Please design the cylinder of an oil-filled shock for the rear of a racing truck. Stroke 36 mm, axial load up to 160 N, 6,000 a year.

Datum: the upper mouth; distances run down.
- Cap: screws on over the first 3.5 mm, M15 x 0.75. Its rim must stop at 5 mm. It seals on a 13.5 x 1 O-ring at 4.3 mm, inside a 15.4 mm bore.
- Piston: 11.8 mm across, 2.3 mm thick. It must stay in the bore at full compression and stop on the floor at full extension.
- Shaft: 3 mm. Its seal pack: two 3 x 2 O-rings needing 2.2 mm each, and three 0.7 mm rings, 6.3 mm across. The top ring has a spigot 4.9 mm across and 1 mm long that locates in the floor.
- Seal cap: M10 x 0.75, closes the pack from below.
- Spring collar: M15 x 0.75, 4.5 mm long, top face normally at 9.5 mm, wound down by up to 5 mm. The spring below it is 16.4 mm inside.

Mud and water outside, silicone oil inside.

The stroke sets the length. A 12 mm bore 38.5 mm deep holds 36 mm of travel and the 2.3 mm piston, with 0.2 mm over. Below it are a 1 mm floor with a 5 mm hole for the guide's spigot, and a 6.4 mm pocket 6.5 mm deep for the seal pack (2 x 2.2 + 3 x 0.7). That makes 46 mm in all.

It is turned from 7075 and anodised. The tube is 14 mm outside, a 1 mm wall, and clears the spring by 1.2 mm all round. The neck below the floor, 8.8 mm outside and 6.4 inside, sees 160 N / 28.7 mm² = 6 MPa. The 1 mm floor that joins it to the tube is the weaker place, since it bends over the 1.6 mm between neck and bore. Taken as a cantilever it sees 6 x 160 N x 1.6 mm / (π x 8.8 mm x (1 mm)²) = 56 MPa; 7075-T6 yields at about 500 MPa.

An 18 mm flange at 5 mm stops the cap. The 13.8 mm groove above it holds the O-ring, which has 0.8 mm of room for its 1 mm cord. The collar's thread runs from 8.5 to 19.5 mm. Each thread ends in a relief, so the tool can run out.

The part in FreeCAD (millimetres):

```python
"""Rear shock body. z runs down from the upper mouth, so the part stands upside down here.

BODY_Z and FLOOR_Z count from the shock's top eye, on a shock that is shorter by LONGER.
"""

import FreeCAD as App
import Part
from FreeCAD import Vector

LONGER = 9.5
BODY_Z = 7.5
FLOOR_Z = 36.5
GLAND, LIP, SHIM, SEAL_ROOM = 6.4, 1, 0.7, 2.2  # between the floor (LIP) and the seal cap lie a guide, an O-ring, a spacer, an O-ring and a guide


def shock_body(longer):
    """Outside and inside, as (diameter, length) steps from z = 0."""
    return ([(15, 3.5), (13.8, 1.5), (18, 2), (13.8, 1.5), (15, 11), (14, 10.5 + longer), (8.8, 1.5), (10, 3.3), (8.8, 1.7)],
            [(12, FLOOR_Z - BODY_Z + longer), (5, LIP), (GLAND, 3 * SHIM + 2 * SEAL_ROOM)])


def turned(steps):
    z, cylinders = 0, []
    for d, length in steps:
        cylinders.append(Part.makeCylinder(d / 2, length, Vector(0, 0, z)))
        z += length
    return cylinders[0].multiFuse(cylinders[1:])


outside, inside = shock_body(LONGER)

result = turned(outside).cut(turned(inside))
Part.show(result)
```
